- End piece of a hinged metal band that runs round the side of an exoskeleton's waist, from a side upright to the back frame. One piece should serve both ends.
- Datum: the band's last hinge axis, which is vertical. The next link is 52 mm tall over its ears and hinges on two 2 mm rivets.
- Both mounting faces are flat and lie 5.5 mm inboard of that axis.
- Upright: one M6 stud, 29.8 mm from the axis at mid-height. Its knob has a 22 mm boss; outside the boss the 64 mm knob's underside rises from 9 mm above its seat to 11 mm near the rim.
- Back frame: two M4 screws, 36.1 mm from the axis, 14 mm above and below the middle.
- Loads: hand force when the hip width is reset. In plain view, indoors.
- 120 a year.

This is a shallow channel in 1 mm 5052 sheet, laser-cut and folded. The alloy takes the 1 mm inside bend radius.

The channel is 54 mm tall outside, so its flanges close over the 52 mm link. Each flange runs on into a 6.4 mm ear with a 2.1 mm rivet hole. The web starts 0.8 mm past the hinge axis.

All three mounting holes are in every piece: 6.6 mm for the knob's stud and two of 4.5 mm for the frame's screws. One shape then serves both ends and both sides.

The flanges stand 7.7 mm above the knob's seat. That stiffens the web and passes under the knob's rim with nearly 3 mm to spare.

CAD program (OpenSCAD, mm):

```openscad
// Band end. Serves both ends: the knob takes its large hole, the back frame's screws the small ones.

$fn = 96;
eps = 0.01;

HALF_WIDTH = 200;
FORK_Z = 3;
ARM_Y = HALF_WIDTH + FORK_Z;
BACK_X = -175;
BEAM_T = 8;
KNOB_AT = [224, -9];
BAND_T = 1;
BAND_HEIGHT = 54;
BAND_PITCH = 22;
BAND_LINKS = 9;
BAND_FLARE = 25;
BAND_PIN = 5.5;
BAND_PIN_D = 2;
BAND_EAR = 6.4;
BAND_SEAM = 0.8;
HORN_X = 99;
BAND_SCREWS = [-14, 14];
CLEARANCE_4 = 4.5;
CLEARANCE_6 = 6.6;

function sum(v) = v * [for (_ = v) 1];

// The left band's links from the upright to the back frame: the direction of each, and how far they reach together.
LINK_ANGLES = [for (i = [0 : BAND_LINKS - 1]) BAND_FLARE - i * (90 + BAND_FLARE) / BAND_LINKS];
BAND_RUN = BAND_PITCH * sum([for (a = LINK_ANGLES) cos(a)]);
BAND_RISE = BAND_PITCH * sum([for (a = LINK_ANGLES) sin(a)]);

KNOB_REACH = KNOB_AT[1] - (BACK_X - BEAM_T - BAND_PIN + BAND_RUN);
HORN_REACH = ARM_Y + BAND_PIN + BAND_RISE - HORN_X;
LENGTH = HORN_REACH + 9;


// Sheet bent into a channel along x, open towards +y, with an inner bend radius of BAND_T.
module channel(x0, x1) {
    bend_y = -BAND_PIN + 2 * BAND_T;
    bend_z = BAND_HEIGHT / 2 - 2 * BAND_T;
    translate([x0, 0, 0])
        rotate([90, 0, 90])
            linear_extrude(x1 - x0)
                difference() {
                    offset(r = 2 * BAND_T)
                        translate([bend_y, -bend_z])
                            square([BAND_PIN + BAND_EAR, 2 * bend_z]);
                    offset(r = BAND_T)
                        translate([bend_y, -bend_z])
                            square([2 * (BAND_PIN + BAND_EAR), 2 * bend_z]);
                }
}

// The side view: the channel's flanges with an ear round the pin.
module plan(length) {
    translate([BAND_SEAM, -BAND_PIN - eps])
        square([length - 2 * BAND_SEAM, BAND_PIN + eps]);
    hull()
        for (x = [0, length - BAND_SEAM - BAND_EAR / 2])
            translate([x, 0])
                circle(d = BAND_EAR);
}

// A shallow channel with an ear round its pin.
module band_link(length) {
    difference() {
        intersection() {
            channel(-BAND_EAR, length + BAND_EAR);
            linear_extrude(2 * BAND_HEIGHT, center = true)
                plan(length);
        }
        cylinder(d = BAND_PIN_D + 0.1, h = 2 * BAND_HEIGHT, center = true);
    }
}

// A hole through the channel's web.
module web_hole(x, z, d) {
    translate([x, 0, z])
        rotate([90, 0, 0])
            cylinder(d = d, h = BAND_PIN + eps);
}

difference() {
    band_link(LENGTH);
    web_hole(KNOB_REACH, 0, CLEARANCE_6);
    for (z = BAND_SCREWS)
        web_hole(HORN_REACH, z, CLEARANCE_4);
}
```
